- Carries a toy dish that a child tips from upright to 48 degrees forward, with a stop at each end.
- Datum: the deck's top, under the pivot; y points to the tail. The pivot is at z 9.5, along x.
- The dish has an eye on its back: 3.4 mm wide at the pivot, outside radius 2.9 mm, bore 2.55 mm. Its lower end narrows to 2 mm.
- The dish's back is flat, 3.0 mm from the pivot, out to a radius of 6.35 mm. It then curves forward to 4.4 mm at the rim, radius 11.9 mm.
- Deck: six-sided sockets, 3.9 mm across flats and 5 mm deep, at (±4.3, -2).
- Room: 12 mm toward the tail, 10.8 mm toward the nose.
- The dish must stay at any angle and move under one finger: 1 to 10 mN m.
- Yearly need 100,000, with no separate pin or spring.

With no separate pin or spring allowed, the support itself must flex. Two upright ABS cheeks each carry a stub pin of 2.4 mm. The pins' ends are 2.1 mm apart, so the narrow end of the eye enters and spreads each cheek by 0.65 mm until the pins drop in. That strains the plastic by about 2.5 per cent, once.

Round each pin is a collar that reaches 0.1 mm into the eye's width. The cheeks thus keep pinching with about 4 N and hold about 4 mN m, in the middle of the range.

The cheeks' tops are at z 12.5, where the upright dish lies on them. A block in front, 4 mm wide, meets the curved back at y -8.8 and z 4.8 when the dish is tipped 48 degrees.

A window through the plinth lets the mould's core reach the pins' undersides, so no slide is needed. Two hollow pegs press into the deck.

CAD program (CadQuery, mm):

```python
"""Dish support."""

import math
import cadquery as cq

DRAFT = 1
RIB_DRAFT = 0.5
LEAD_IN = 0.3
EDGE_R = 0.5
PEG_D = 4.0
PEG_BORE = 1.8
PEG_L = 5.0
PANEL_Z = 33.0
DISH_Z = 42.5
DISH_TILT = 48
DISH_D = 23.8
DISH_EDGE_Z = 4.4
DISH_BACK_Z = 3.0
DISH_DISC_D = 12.7
EYE_W = 3.4
STUB_D, STUB_GRIP, STUB_POINT = 2.4, 0.65, 0.1  # each of the support's stub pins reaches so far into the eye
STUB_COLLAR_D, CHEEK_PRELOAD = 3.6, 0.1  # the collar round each stub is drawn so far into the eye's side
PLINTH_OUTLINE, PLINTH_H = [(3.9, 4.5), (6.4, 0.2), (6.4, -4.6), (2.6, -10.3)], 2.0  # y from the pivot
CHEEK_X, CHEEK_T, CHEEK_TAIL, CHEEK_CORNER_R = 1.9, 1.6, 3.8, 0.8  # from the middle to its inner face, thickness, reach behind the pivot, corner
CHEEK_TOE = 4.0
REST, REST_ANGLE = (4.0, 2.0), 15  # the tilted dish lies on it, where its back has curved up by that angle
SUPPORT_PEG_AT = (4.3, -2.0)
SIDES = (1, -1)


def tan(degrees):
    return math.tan(math.radians(degrees))


def polar(radius, degrees):
    return radius * math.cos(math.radians(degrees)), radius * math.sin(math.radians(degrees))


def symmetric(half):
    """A whole outline from its right half."""
    return [*((-x, y) for x, y in half), *reversed(half)]


def pin(d, foot_x, tip_x, point=LEAD_IN, angle=30):
    """A straight peg with a lead-in at its tip, along the pivot."""
    neck_x = tip_x - math.copysign(point, tip_x - foot_x)
    tip_r = d / 2 - point * tan(angle)
    return (
        cq.Workplane("XY", origin=(0, 0, SUPPORT_H))
        .polyline([(foot_x, 0), (foot_x, d / 2), (neck_x, d / 2), (tip_x, tip_r), (tip_x, 0)])
        .close()
        .revolve(360, (0, 0, 0), (1, 0, 0))
    )


def accessory_peg():
    """A hollow peg for the deck, with draft and a lead-in at its tip."""
    neck_z = EDGE_R - PEG_L
    neck_r = PEG_D / 2 + neck_z * tan(RIB_DRAFT)
    return (
        cq.Workplane("XZ")
        .polyline([
            (PEG_BORE / 2, 0),
            (PEG_D / 2, 0),
            (neck_r, neck_z),
            (neck_r - EDGE_R * tan(30), -PEG_L),
            (PEG_BORE / 2 + PEG_L * tan(RIB_DRAFT), -PEG_L),
        ])
        .close()
        .revolve(360, (0, 0, 0), (0, 1, 0))
    )


SUPPORT_PEGS = [(side * SUPPORT_PEG_AT[0], SUPPORT_PEG_AT[1]) for side in SIDES]
SUPPORT_H = DISH_Z - PANEL_Z  # of the pins


def support_window():
    """The opening under the pins, which lets a straight mould form them"""
    return (
        cq.Workplane("XY")
        .rect(2 * CHEEK_X + 0.2, STUB_COLLAR_D + 0.5)
        .workplane(offset=SUPPORT_H)
        .rect(2 * CHEEK_X, STUB_COLLAR_D)
        .loft(ruled=True)
    )


def dish_rest():
    """Side view of the block that the tilted dish lies on, near its lower rim"""
    run, rise = (DISH_D - DISH_DISC_D) / 2, DISH_EDGE_Z - DISH_BACK_Z
    back_r = (run**2 + rise**2) / (2 * rise)
    along, out = polar(back_r, -90 - REST_ANGLE)
    along, out = along - DISH_DISC_D / 2, out + DISH_BACK_Z + back_r
    cos, sin = polar(1, DISH_TILT)
    y, z = along * cos - out * sin, along * sin + out * cos + SUPPORT_H
    half_l, lean = REST[1] / 2, z * tan(DRAFT)
    step = half_l * tan(DISH_TILT - REST_ANGLE)
    return [(y - half_l - lean, 0), (y + half_l + lean, 0), (y + half_l, z + step), (y - half_l, z - step)]


def make_dish_support():
    """Its origin lies on the deck, under the pivot. Upright, the dish lies on the cheeks; tilted, on the rest.
    The cheeks spread 0.65 for the eye (2.5 % of strain), then press its sides with 4 N and hold 4 mN m."""
    top_z, shoulder = SUPPORT_H + DISH_BACK_Z, (-DISH_BACK_Z, SUPPORT_H)

    rest = (
        cq.Workplane("XY")
        .rect(REST[0], 2 * DISH_D)
        .extrude(SUPPORT_H, taper=DRAFT)
        .intersect(cq.Workplane("YZ").polyline(dish_rest()).close().extrude(REST[0], both=True))
    )

    arc_y, arc_z = polar(DISH_BACK_Z, 135)
    foot_x, crown_x = CHEEK_X - SUPPORT_H * tan(DRAFT), CHEEK_X + DISH_BACK_Z * tan(DRAFT)
    front_view = [(foot_x, 0), (foot_x + CHEEK_T + 0.2, 0), (crown_x + CHEEK_T - 0.25, top_z), (crown_x, top_z)]
    cheek = (
        cq.Workplane("YZ")
        .moveTo(0, top_z)
        .threePointArc((arc_y, SUPPORT_H + arc_z), shoulder)
        .lineTo(-CHEEK_TOE, 0)
        .lineTo(CHEEK_TAIL + 0.25, 0)
        .lineTo(CHEEK_TAIL, top_z)
        .close()
        .extrude(CHEEK_X + 2 * CHEEK_T)
        .edges("|X").edges(">Z").edges(">Y")
        .fillet(CHEEK_CORNER_R)
        .intersect(cq.Workplane("XZ").polyline(front_view).close().extrude(top_z, both=True))
    )

    support = (
        cq.Workplane("XY")
        .polyline(symmetric(PLINTH_OUTLINE))
        .close()
        .extrude(PLINTH_H, taper=DRAFT)
        .faces(">Z")
        .edges()
        .fillet(LEAD_IN)
        .union(cheek)
        .union(cheek.mirror("YZ"))
        .union(rest)
        .cut(support_window())
    )
    for side in SIDES:
        for d, reach in ((STUB_COLLAR_D, CHEEK_PRELOAD), (STUB_D, STUB_GRIP)):
            support = support.union(
                pin(d, side * (CHEEK_X + CHEEK_T / 2), side * (EYE_W / 2 - reach), point=STUB_POINT)
            )
    for x, y in SUPPORT_PEGS:
        support = support.union(accessory_peg().translate((x, y, 0)))
    return support


result = make_dish_support()
```
